On our hexacopter each landing leg ends in a socket under a 2 mm aluminium hub plate. A hard landing puts about 14 N m into that socket, too much for the plate alone. Please design a part that lies between socket and plate and carries the moment to the arm fork standing on top of the plate.

Take the socket's centre as datum, x outward and y to the rear. The socket's face is about 29 x 24 mm, from x = -16.5 to 12.7, with M3 screws at (±8, 0) and (0, ±7). The fork's M3 screws are at (-17.3, 36.6), (0.9, 26.1) and (-18.2, 14.0). A rail hanger's side stands at x = -22.2 between y = 34 and 40; stay clear of it. The other three corners of the hub are mirrored or turned copies of this one. Outdoor use, 160 a year.

The moment has to travel from four screws to three others a few centimetres away, so a flat plate joining both groups is enough. It is 4 mm thick, twice the hub plate. Bending stiffness grows with the cube of thickness, so it is about eight times as stiff for the same width.

The outline follows the socket's face and runs 4.3 mm from the centres of the three fork screws. That leaves 2.7 mm of metal beside the 3.2 mm fork holes and 0.5 mm to the rail hanger. All seven holes are plain, because the screws thread into the socket and the fork.

With no bends, countersinks or threads, the same plate turned over or round fits all four corners. It is laser cut from 7075-T6, tumbled, and anodised black against the weather.

The part in CadQuery (millimetres):

```python
"""Leg doubler. As it lies under the right rear corner of the hub; the same plate, turned over or round, serves the others.

The origin is the hub's centre, at the doubler's underside; the socket's centre, the brief's datum, is at x = 66.7, y = 70."""

import math
import cadquery as cq

M3_CLOSE = 3.2
SKID_X = 190
LEG_L = 347
LEG_Y = 70
LEG_LEAN = 19.5
TEE_FLOOR = 9
SOCKET_W = 24
SOCKET_FLOOR = 13.5
SOCKET_SCREWS = ((8, 0), (0, 7), (-8, 0), (0, -7))
SOCKET_LUG = (15.5, 13)
DOUBLER_T, DOUBLER_RIM = 4, 4.3  # a plate over each socket takes the leg's moment to the nearest hinge fork
LEG_SPAN = TEE_FLOOR + LEG_L + SOCKET_FLOOR
LEG_TOP_X = SKID_X - LEG_SPAN * math.sin(math.radians(LEG_LEAN))
PIVOT_R = (101, 135, 135, 101, 135, 135)  # the side arms fold nearer the centre
FORK_BOTTOM_SCREWS = ((-18, 10.5), (-18, -10.5), (-38, 0))


def polar(r, angle):
    return r * math.cos(math.radians(angle)), r * math.sin(math.radians(angle))


def on_hub(k, u, v):
    """A place on the hub plates, given along and across arm k from its pivot."""
    (x, y), (dx, dy) = polar(PIVOT_R[k] + u, 60 * k), polar(v, 60 * k + 90)
    return x + dx, y + dy


fork = [on_hub(1, *at) for at in FORK_BOTTOM_SCREWS]
left, right, front, rear = LEG_TOP_X - SOCKET_LUG[0] - 1, LEG_TOP_X + SOCKET_W / 2 + 1, LEG_Y - SOCKET_W / 2, LEG_Y + SOCKET_W / 2
rim = [(left + DOUBLER_RIM, front + DOUBLER_RIM), (right - DOUBLER_RIM, front + DOUBLER_RIM), (right - DOUBLER_RIM, rear - DOUBLER_RIM)]
plate = (
    cq.Workplane("XY")
    .polyline([*rim, fork[1], fork[0], fork[2]])
    .close()
    .offset2D(DOUBLER_RIM)
    .extrude(DOUBLER_T)
    .faces(">Z")
    .workplane(origin=(0, 0, 0))
    .pushPoints([*fork, *[(LEG_TOP_X + x, LEG_Y + y) for x, y in SOCKET_SCREWS]])
    .hole(M3_CLOSE)
)

result = plate
```
